- Two rollers, each 120 across, pull film between them in a slitter. A sheet guard lies over them. This part carries one end of the guard and keeps fingers out of the rollers' gap from the side.
- Datum: the line where the rollers touch, and the side frame's inner face.
- From the frame: roller ends at 95, guard's end at 91. A swinging lever fills 85 to 65, up to 28 above the line.
- The guard reaches from 60 in front of the line to 72 behind it, 64 to 67 above it.
- A 45 journal in front and a 40 axle behind, both 60 from the line, cross this space. The axle moves 18 rearward as the rollers open.
- At the machine's left end a drive belt's guard also stands round the journal, 63 deep from the frame and up to 65 above the line.
- Frame: two M6 threads 100 above the line, 39 in front and 51 behind.
- Load: half the guard's 8 kg, and 200 N from someone leaning on it.
- 60 a year.

Only 10 mm lie between the rollers' ends and the lever, so the closing wall has to be thin sheet. At 3 mm it stands 4 from the rollers and 3 from the lever.

The part is a Z of S235, laser cut, folded twice and welded to the guard's end. The wall rises beside the rollers, a bridge crosses 47 above the lever and 10 above the belt's guard, and a flange turns up against the frame. There its two 6.6 holes can be reached from above.

It is 132 wide, like the guard. Below 32 the wall narrows to a tongue of 56, which reaches 45 under the rollers' line. The tongue fits between journal and axle, 15.5 from one and 6 from the other, and covers the place where fingers would be drawn in.

Taken as a free cantilever, the bridge bears 240 N × 88 mm. Its section of 132 × 3² / 6 = 198 mm³ then sees 107 N/mm², under half of what S235 stands.

The part in CadQuery (millimetres):

```python
"""Nip guard cheek. It closes the nip's end, and bridges the lever to the side frame; x runs outward, y up.
Origin: on the guard's end, 91 from the frame, level with the nip (the line where the rollers touch) and 6 behind it."""

import cadquery as cq

SIDES = (-1, 1)
CLEAR = {4: 4.5, 5: 5.5, 6: 6.6, 8: 9, 10: 11, 12: 13.5, 16: 17.5, 20: 22}  # ISO 273
ROLLER_FACE = 2160
FRAME_IN = 1175
NIP_GUARD = (-60, 72)
NIP_GUARD_T = 3
NIP_GUARD_HALF = ROLLER_FACE / 2 + 4
NIP_CHEEK, NIP_CHEEK_TONGUE, NIP_CHEEK_SCREWS = (-45, 32, 78, 110), 56, (90, 100)  # over the nip: tip, shoulders, bridge, top; the screws' pitch and height


def middle(span):
    return (span[0] + span[1]) / 2


def length(span):
    return span[1] - span[0]


(tip, shoulder, bridge, top), (pitch, height) = NIP_CHEEK, NIP_CHEEK_SCREWS
t, half, wall = NIP_GUARD_T, length(NIP_GUARD) / 2, FRAME_IN - NIP_GUARD_HALF - NIP_GUARD_T

# Section of the folded sheet; inner bend radius t
cheek = (
    cq.Workplane("XY")
    .moveTo(0, tip)
    .lineTo(0, bridge - 2 * t)
    .tangentArcPoint((2 * t, 2 * t))
    .lineTo(wall - t, bridge)
    .tangentArcPoint((t, t))
    .lineTo(wall, top)
    .lineTo(wall + t, top)
    .lineTo(wall + t, bridge + t)
    .tangentArcPoint((-2 * t, -2 * t))
    .lineTo(2 * t, bridge - t)
    .tangentArcPoint((-t, -t))
    .lineTo(t, tip)
    .close()
    .extrude(half, both=True)
)

# Shoulders beside the tongue
flank = (NIP_CHEEK_TONGUE / 2, half)
shoulders = (
    cq.Workplane("YZ")
    .pushPoints([(middle((tip, shoulder)), end * middle(flank)) for end in SIDES])
    .rect(shoulder - tip, length(flank))
    .extrude(t)
)

# Screw holes to the side frame
screws = (
    cq.Workplane("YZ", origin=(wall, 0, 0))
    .pushPoints([(height, end * pitch / 2) for end in SIDES])
    .circle(CLEAR[6] / 2)
    .extrude(t)
)

result = cheek.cut(shoulders).cut(screws)
```
